Your part is the turning output of a hollow robot joint. All positions run inward from its outer face, z = 0.

- The next link has a socket of 64 mm bore, 8 mm deep, with six radial M3 screws at z = 3.2 and a groove for a 2 mm clocking pin at z = 5.5, 30° from the nearest screw.
- A fixed ring starts at z = 8.5. Its seal runs on a 35 mm diameter up to z = 11.5.
- A crossed roller bearing, 30 × 55 × 10, sits from z = 11.5 to 21.5. Its inner ring must be clamped.
- A 2 mm washer follows, then the gear cup's 3 mm boss, with a 14 mm bore and eight M4 screws, class 12.9, on a 22 mm circle.
- A 10 mm cable tube is bonded through the middle.

Peak torque is 60 N m. The gear runs in grease. Two per robot make 120 a year.

Bearing, seal and gear must share one axis, so hub, seal land and spigot are turned in one chucking.

The bearing seat is turned 0.03 mm shorter than each bearing's measured width, 9.97 mm for one of 10.00, because the widths vary by more than that. So the washer meets the inner ring first and clamps it; the screws' full preload then bends the washer onto the hub's end, which takes the rest. A 13.97 mm spigot centres the gear cup and stops 0.3 mm short of its boss's far face.

The cup's screws carry torque by friction: 8 × 6.5 kN × 0.15 × 11 mm = 86 N m, 1.4 times the peak. That preload puts roughly 90 MPa of shear on the threads, which 7075-T6 bears easily. Toward the link each M3 screw sees 60 / 0.032 / 6 = 312 N.

The seal's land is hard anodised against wear. The 10.06 mm bore leaves a thin gap for the tube's adhesive.

CAD program (build123d, mm):

```python
"""Medium output flange."""

import functools
import math
from dataclasses import dataclass
from build123d import *

PITCH = {2.5: 0.45, 3: 0.5, 4: 0.7, 5: 0.8, 6: 1, 8: 1.25, 12: 1}  # M12 is a fine thread
BREAK = 0.4  # lead-in chamfer and broken edge
PLAY = 0.04  # slip fits, off the shaft
GRIP = 0.02  # press fits
BARREL_WALL = 3
FLANGE_T, RUN_GAP, RING_T, WASHER_T, RADIAL_Z = 8, 0.5, 3, 2, 3.2
MOUTH = FLANGE_T + RUN_GAP + RING_T
KEY_PIN = 2
KEY_SEAT = 3
KEY_Z = 2.5
TUBE_D = 10
SEAL_W = 3
HUB_NOSE = 1.5
NIP = 0.03  # the crossed roller bearing's seats are turned this much shorter than its measured width, so that ring and washer clamp it
WAVE_ROOM = 1
SHIM_T = 0.3
CASE_WALL = 6
END_GAP = 0.5
CUP_BOSS_T = 3
CUP_PLAY = 0.03
POST_H = 6
SLEEVE_WALL = 0.5


@dataclass(frozen=True)
class Module:
    """One size of hollow joint: crossed roller bearing, strain wave gear, frameless motor, brake and two encoders."""

    name: str
    barrel: float
    roller: tuple  # bore, outside, width, rollers' circle
    gear: tuple  # size, ratio, continuous and peak N m
    spline: tuple  # outside, width, bolt circle
    cup: float
    boss: tuple  # outside, bolt circle, screws, their thread and length, pilot
    motor: tuple  # outside, stack, end winding, air gap's diameter, rotor's bore, N m
    brake: tuple  # diameter, height, N m
    screws: int
    radial_z: float
    tie: tuple  # tie screws, their phase and length, angle of the two dowels
    bore: float
    lead: float

    seat = property(lambda m: m.barrel - 2 * BARREL_WALL)
    pitch_d = property(lambda m: m.gear[0] * 2.54)
    cup_z = property(lambda m: MOUTH + m.roller[2] + WASHER_T)
    case_z = property(lambda m: m.cup_z + m.cup)
    spline_z = property(lambda m: m.case_z - m.spline[1])
    stack_z = property(lambda m: m.case_z + CASE_WALL + END_GAP + m.motor[2])
    plate_z = property(lambda m: m.stack_z + m.motor[1] + m.motor[2] + END_GAP)
    brake_z = property(lambda m: m.plate_z + CASE_WALL)
    rear_ball_z = property(lambda m: m.plate_z - WAVE_ROOM - SHIM_T)
    post_z = property(lambda m: m.brake_z + m.brake[1])
    board_z = property(lambda m: m.post_z + POST_H)
    lead_hole = property(lambda m: m.lead + 2 * SLEEVE_WALL)
    lead_r = property(lambda m: (m.motor[0] - m.lead_hole) / 2 - 0.5)
    shaft_z = property(lambda m: m.spline_z - HUB_NOSE + SEAL_W + 0.2)


MEDIUM = Module("medium", 70, (30, 55, 10, 41.5), (17, 100, 30, 60), (60, 6.5, 54), 18, (30, 22, 8, 4, 12, 14), (48, 13, 3.5, 34, 26, 0.4), (47, 8.5, 0.5), 6, 26.5, (12, 0.5, 45, 0), 47, 4)
WORLD = Location()


def angles(count, phase=0.0):
    return [360 * (k + phase) / count for k in range(count)]


def ring_of(r, z, turns, facing=WORLD):
    """Places on a bolt circle."""
    return [Rot(0, 0, a) * Pos(r, 0, z) * facing for a in turns]


def round_about(r, z, turns):
    """Places on a cylinder, with z pointing outward."""
    return ring_of(r, z, turns, Rot(0, 90, 0))


def chamfered(outline):
    """An outline of (r, z) or (r, z, chamfer) as plain corners."""
    out = []
    for k, (r, z, *size) in enumerate(outline):
        for other in (outline[k - 1], outline[(k + 1) % len(outline)]) if size else ():
            run = math.hypot(other[0] - r, other[1] - z)
            out.append((r + (other[0] - r) * size[0] / run, z + (other[1] - z) * size[0] / run))
        out += [] if size else [(r, z)]
    return out


def half_section(outline):
    with BuildSketch(Plane.XZ) as sketch:
        with BuildLine():
            Polyline(*chamfered(outline), close=True)
        make_face()
    return sketch.sketch


@dataclass(frozen=True)
class Holes:
    """Like holes; each place lies on the face with z pointing out. A blind thread has three more pitches of pilot hole."""

    places: list
    d: float
    depth: float
    tapped: bool = False
    blind: bool = False
    sink: float = 0.0
    reamed: bool = False

    pilot = property(lambda h: round(h.d - PITCH[h.d] + 0.01, 1))
    pilot_depth = property(lambda h: h.depth + 3 * PITCH[h.d] * h.blind)


def threads(places, thread, depth, blind=False):
    return Holes(places, thread, depth, tapped=True, blind=blind)


def drill(*sets):
    """Cuts sets of holes from the part that is being built."""
    for holes in sets:
        r, mouth = holes.d / 2, max(holes.sink, holes.d) / 2
        outline = [(0, 0.5), *([(mouth + 0.5, 0.5), (r, r - mouth)] if holes.sink else [(r, 0.5)]), (r, -holes.depth)]
        if holes.tapped and holes.blind:
            outline += [(holes.pilot / 2, -holes.depth), (holes.pilot / 2, -holes.pilot_depth), (0, -holes.pilot_depth - 0.3 * holes.pilot)]
        else:
            outline += [(0, -holes.depth - 0.3 * holes.d * holes.blind)]
        cutter = turned(tuple(outline))
        add([place * Rot(0, 0, 90) * cutter for place in holes.places], mode=Mode.SUBTRACT)


@functools.cache
def turned(outline):
    with BuildPart() as part:
        revolve(half_section(outline), Axis.Z)
    return part.part


def radial_angles(m, leave_out=None):
    return [a for a in angles(m.screws, 0.5) if a != leave_out]


def roller_end(m):
    return MOUTH + m.roller[2]


def seal_land(m):
    return m.roller[0] + 5


def cup_screws(m, z):
    return ring_of(m.boss[1] / 2, z, angles(m.boss[2]))


def key_places(m):
    """Where the cross pins stand out of the output flange and of the gear housing."""
    return [round_about(m.seat / 2, z, [0]) for z in (FLANGE_T - KEY_Z, MOUTH + KEY_Z)]


def spigot_end(m):
    return m.cup_z + CUP_BOSS_T - 0.3


def output_flange_outline(m):
    """Its hub carries the bearing, and its spigot centres the flexspline."""
    bore, r, land, hub, spigot = TUBE_D / 2 + 0.03, (m.seat - PLAY) / 2, seal_land(m) / 2, m.roller[0] / 2, (m.boss[5] - CUP_PLAY) / 2
    return [(bore, 0, BREAK), (r, 0, BREAK), (r, FLANGE_T, BREAK), (land, FLANGE_T), (land, MOUTH + NIP, BREAK), (hub, MOUTH + NIP), (hub, roller_end(m), BREAK),
            (spigot, roller_end(m)), (spigot, spigot_end(m), 0.3), (bore, spigot_end(m))]


def output_flange_holes(m):
    return [threads(round_about(m.seat / 2, RADIAL_Z, radial_angles(m)), 3, 6, blind=True), threads(cup_screws(m, roller_end(m)), m.boss[3], m.boss[4] - WASHER_T - CUP_BOSS_T + 1.5, blind=True),
            Holes(key_places(m)[0], KEY_PIN - GRIP, KEY_SEAT + 0.5, blind=True, reamed=True)]


outline = output_flange_outline(MEDIUM)
holes = output_flange_holes(MEDIUM)

with BuildPart() as part:
    revolve(half_section(outline), Axis.Z)
    drill(*holes)

result = part.part
```
